Between a gearmotor and the track sprocket it drives, this part passes 0.72 N m at stall and carries 35 N of track pull 27 mm outside the robot's side plate. From the plate's outer face, the motor's boss ends at 0.5 mm and its 4 mm shaft at 10.5 mm, with a flat 8 mm long that leaves 3.5 mm; two 2 mm sprocket discs start at 16 and 36 mm, have windows from 8.2 mm radius outward and get centre holes to suit, and the track's inner edge is at 6.5 mm. The sprocket must come off from outside with a hand key, and 4,000 are needed a year.

It has to reach from a short motor shaft to the outer disc, so it is a turned bar of aluminium 6061, 12 mm across. That leaves the inner disc 2.1 mm of metal between its 12.2 mm hole and the windows.

The body starts 2 mm outside the plate, clear of the motor's boss, and runs 34 mm to the outer disc. A reamed 4 mm bore, 10 mm deep, takes 8.5 mm of shaft. An M3 set screw bears on the flat, 3.5 mm from the end, where its key still passes between plate and track.

At the outer end a 7 mm spigot with two milled flats, 5.6 mm apart, keys the outer disc. It is 1.8 mm long in a 2 mm disc, so the M4 screw in the end, with an 8 mm washer under its 7 mm head, clamps the disc and not the spigot. Friction under that screw shares the torque. The walls between thread and flats are only 0.8 mm, the thinnest place in the part.

The part in FreeCAD (millimetres):

```python
"""Coupling. Its motor end lies on z = 0, 2 mm outside the side plate's outer face, and +z points outward.

TRACK_X, SPROCKET_OUT and COUPLING_X count from the robot's middle, 49 mm inside that face.
"""

import FreeCAD as App
import Part
from FreeCAD import Vector

SHEET = 2  # thickness of a sprocket disc
TRACK_X = 76
SPROCKET_PILLAR = 18
SPROCKET_OUT = TRACK_X + SPROCKET_PILLAR / 2 + SHEET
COUPLING_D, COUPLING_X, COUPLING_CHAMFER = 12, 51, 0.4
COUPLING_L = SPROCKET_OUT - SHEET - COUPLING_X
SPIGOT_D, SPIGOT_AF, SPIGOT_L = 7, 5.6, 1.8  # keys the outer disc
COUPLING_BORE, COUPLING_TAP = (4, 0.2, 10, 11), (4, 0.7, 10.6, 12.7)  # reamed for the motor's shaft, and tapped
SET_SCREW_D, SET_SCREW_Z = 3, 3.5  # its key passes between the plate and the track


def blind_hole(origin, direction, tap):
    """A tapped or reamed hole at its full diameter, with the drill's hole and point below it."""
    d, pitch, tapped, drilled = tap
    core = (d - pitch) / 2
    hole = Part.makeCylinder(d / 2, tapped, origin, direction)
    drill = Part.makeCylinder(core, drilled - tapped, origin + direction * tapped, direction)
    point = Part.makeCone(core, 0, 0.6 * core, origin + direction * drilled, direction)
    return hole.multiFuse([drill, point]).removeSplitter()


holes = [
    blind_hole(Vector(0, 0, 0), Vector(0, 0, 1), COUPLING_BORE),
    blind_hole(Vector(0, 0, COUPLING_L + SPIGOT_L), Vector(0, 0, -1), COUPLING_TAP),
]
coupling = Part.makeCylinder(COUPLING_D / 2, COUPLING_L)
coupling = coupling.makeChamfer(COUPLING_CHAMFER, [e for e in coupling.Edges if isinstance(e.Curve, Part.Circle)])

spigot = Part.makeCylinder(SPIGOT_D / 2, SPIGOT_L, Vector(0, 0, COUPLING_L))
flats = Part.makeBox(SPIGOT_AF, 2 * SPIGOT_D, SPIGOT_L, Vector(-SPIGOT_AF / 2, -SPIGOT_D, COUPLING_L))
coupling = coupling.fuse(spigot.common(flats)).removeSplitter()

set_screw = Part.makeCylinder(SET_SCREW_D / 2, COUPLING_D, Vector(0, 0, SET_SCREW_Z), Vector(1, 0, 0))
for hole in holes + [set_screw]:
    coupling = coupling.cut(hole)

result = coupling.removeSplitter()
Part.show(result)
```
